Bought levelling casters have to be attached under the beams of a robot's pedestal, but their screw pattern is wider than the beam. Design the adapter.

Centre of the caster is the datum:
- Above: a beam 45 mm wide, running along x, with M8 threads at x = ±22.5 mm. These threads begin 4 mm inside the beam and are 8 mm long.
- Below: the caster's flat top, 90 mm square and 6 mm thick, with holes for M8 at the corners of a 72 mm square. It must lie flat against the adapter. Its M8 × 20 screws come from below.
- Load: up to 1.2 kN upward through one caster; knocks when rolling over door sills.
- The caster is replaced in service without taking the adapter off the beam.
- Height between beam and caster: 20 mm at most.

Four per pedestal, 16,000 a year.

The caster's screws lie at y = ±36 mm, 13.5 mm outside the beam, so a plate must bridge the difference. It is 90 mm square like the caster, with corners rounded by 5 mm.

Thickness comes from the threads. An M8 × 20 screw passes the 6 mm caster top and leaves 14 mm, which a 15 mm plate takes in full. Steel S235 holds such threads through repeated caster changes. Bending is small: 600 N a side at 13.5 mm is 8.1 Nm, or 2.4 MPa.

The two screws into the beam must not touch the caster's top. Their 9 mm holes are countersunk from below to 22 mm, so an M8 head sits about 2 mm under the surface. The caster can then be unscrewed while the plate stays on the beam.

The outline is laser-cut. The holes are drilled in a jig, since four are tapped and two countersunk.

CAD program (build123d, mm):

```python
"""Caster plate."""

from math import radians, sin, tan
from build123d import *

CLEAR = {2.5: 2.9, 3: 3.4, 4: 4.5, 5: 5.5, 6: 6.6, 8: 9, 12: 13.5}


class Round(float):
    """A corner of an outline that is rounded; a plain number is a chamfer."""


GRID = 45
CASTER_PLATE = 15
SINK_M8 = 22
CASTER_SCREWS = 72


def corners(profile):
    """A closed profile, here in x and y, with its corners broken: (point, None) ends a line, (point, centre) an arc."""
    path = []
    for before, here, after in zip(profile[-1:] + profile[:-1], profile, profile[1:] + profile[:1]):
        p = Vector(*here[:2])
        if len(here) == 2:
            path.append((p, None))
            continue
        u, v = (Vector(*before[:2]) - p).normalized(), (Vector(*after[:2]) - p).normalized()
        half = radians(u.get_angle(v)) / 2
        arc = isinstance(here[2], Round)
        back = here[2] / tan(half) if arc else here[2]
        path += [(p + u * back, None), (p + v * back, p + (u + v).normalized() * (here[2] / sin(half)) if arc else None)]
    return path


AXIAL = Plane((0, 0, 0), x_dir=(-1, 0, 0), z_dir=(0, 1, 0))


def outline(profile, plane=AXIAL):
    """The sketch of a profile; by default in a plane through the z axis, to be revolved."""
    path, edges = corners(profile), []
    for (a, _), (b, centre) in zip(path[-1:] + path[:-1], path):
        if centre is None:
            edges.append(Edge.make_line(a, b))
        else:
            edges.append(Edge.make_three_point_arc(a, centre + ((a + b) / 2 - centre).normalized() * (a - centre).length, b))
    return plane * Face(Wire(edges))


def flipped(z=0, x=0, y=0):
    return Location((x, y, z), (180, 0, 0))


def grid_outline(*points):
    return [(GRID * x, GRID * y, Round(5)) for x, y in points]


CASTER_OUTLINE = grid_outline((-1, -1), (1, -1), (1, 1), (-1, 1))
CASTER_HOLES = [(x * CASTER_SCREWS / 2, y * CASTER_SCREWS / 2) for x in (-1, 1) for y in (-1, 1)]

with BuildPart() as plate:
    extrude(outline(CASTER_OUTLINE, Plane.XY), CASTER_PLATE, dir=(0, 0, 1))
    with Locations(*CASTER_HOLES):
        Hole(8 / 2)
    with Locations(flipped(0, -GRID / 2), flipped(0, GRID / 2)):
        CounterSinkHole(CLEAR[8] / 2, SINK_M8 / 2, counter_sink_angle=90)

result = plate.part
```
